We need the piece that carries a swivel castor above the base plate of a mobile robot. The castor hangs through a 140 mm hole in the plate.

Datum: the swivel axis and the plate's top face; y is the driving direction.
- Castor top plate: 67 (x) × 77 (y), four M6 screws from below on 51.5 × 61.5, its upper face 72 above the datum. The wheel trails by 30 and sweeps a radius of 69, partly above the base plate.
- Base plate: M6 threads at x ±20, y ±87.
- Skirt: its round corner passes the bridge's outer foot. At that height its inner face has a radius of 127 about a point that lies 35 (x) and 16 (y) from the swivel axis, toward the robot's middle.
- On top, some positions carry a 35 mm equipment rail, held by two M4 screws at y ±55.

Worst load: 350 N upward at the wheel, when the full robot tips onto two castors. Indoors, with wet floors. Four per robot, 800 a year.

The castor must hang 72 mm up, with its wheel free to swing underneath. A top hat does both in one blank: 3 mm S235, laser-cut, folded and zinc plated against wet floors. A milled block would remove most of its metal to make the same hollow.

The legs stand 142 mm apart inside, so the wheel's 69 mm sweep passes them by 2 mm. The bridge is 72 mm wide, enough for the castor's 67 mm plate. A square outer corner of its foot would run 5 mm into the skirt; cut back by 12 mm, it clears the skirt by 1 mm. All four corners are cut, so the bridge fits at any castor.

With the wheel trailing toward one leg, that leg takes 350 × 102.5/145 = 247 N. At the nearer screw row this bends the top with 247 × 41.75 = 10,300 N mm. Between the holes 82 mm³ of section modulus remain, so the stress is 126 MPa, about half of yield.

The castor holes are 8.7 mm, for pressed-in M6 nuts, because 3 mm of sheet is thin for an M6 thread. The rail's light M4 screws are tapped straight into the sheet. All four bridges have these holes, so there is one part to stock.

The model, in CadQuery:

```python
"""Castor bridge."""

import cadquery as cq

CLEAR = {3: 3.4, 4: 4.5, 5: 5.5, 6: 6.6, 8: 9}  # ISO 273 medium
CLINCH_HOLE = {4: 5.4, 6: 8.7}
GROUND_GAP, PLATE_T = 20, 8
PLATE_TOP = GROUND_GAP + PLATE_T
CASTOR_H = 100
CASTOR_HOLES = (51.5, 61.5)
BRIDGE_W, BRIDGE_SPAN, BRIDGE_L, BRIDGE_T, BRIDGE_FEET, BRIDGE_CORNER = 72, 142, 190, 3, (40, 174), 12
RAIL_SCREW_Y = 55

RAIL_SCREWS = [(0, side * RAIL_SCREW_Y) for side in (-1, 1)]


def hat(plane, span, length, height, width, t, r):
    """A top hat with its feet on the plane's x axis; span and height are inside sizes."""
    half = [
        (span / 2, height),
        (span / 2, 0),
        (length / 2, 0),
        (length / 2, t),
        (span / 2 + t, t),
        (span / 2 + t, height + t),
    ]
    outline = half + [(-x, y) for x, y in reversed(half)]
    body = cq.Workplane(plane).polyline(outline).close().extrude(width / 2, both=True)

    def bends(levels):
        return lambda e: (
            abs(e.Center().y) < length / 2 - 1
            and any(abs(e.Center().z - z) < 0.01 for z in levels)
        )

    body = body.edges("|X").filter(bends((t, height))).fillet(r)
    return body.edges("|X").filter(bends((0, height + t))).fillet(r + t)


height = CASTOR_H - PLATE_TOP
result = (
    hat("YZ", BRIDGE_SPAN, BRIDGE_L, height, BRIDGE_W, BRIDGE_T, BRIDGE_T)
    .faces("<Y or >Y")
    .edges("|Z")
    .chamfer(BRIDGE_CORNER)
    .faces(">Z")
    .workplane(origin=(0, 0, 0))
    .rarray(*BRIDGE_FEET, 2, 2)
    .hole(CLEAR[6])
    .faces(">Z")
    .workplane(origin=(0, 0, 0))
    .rarray(*CASTOR_HOLES, 2, 2)
    .hole(CLINCH_HOLE[6])
    .faces(">Z")
    .workplane(origin=(0, 0, 0))
    .pushPoints(RAIL_SCREWS)
    .hole(4)
)
```
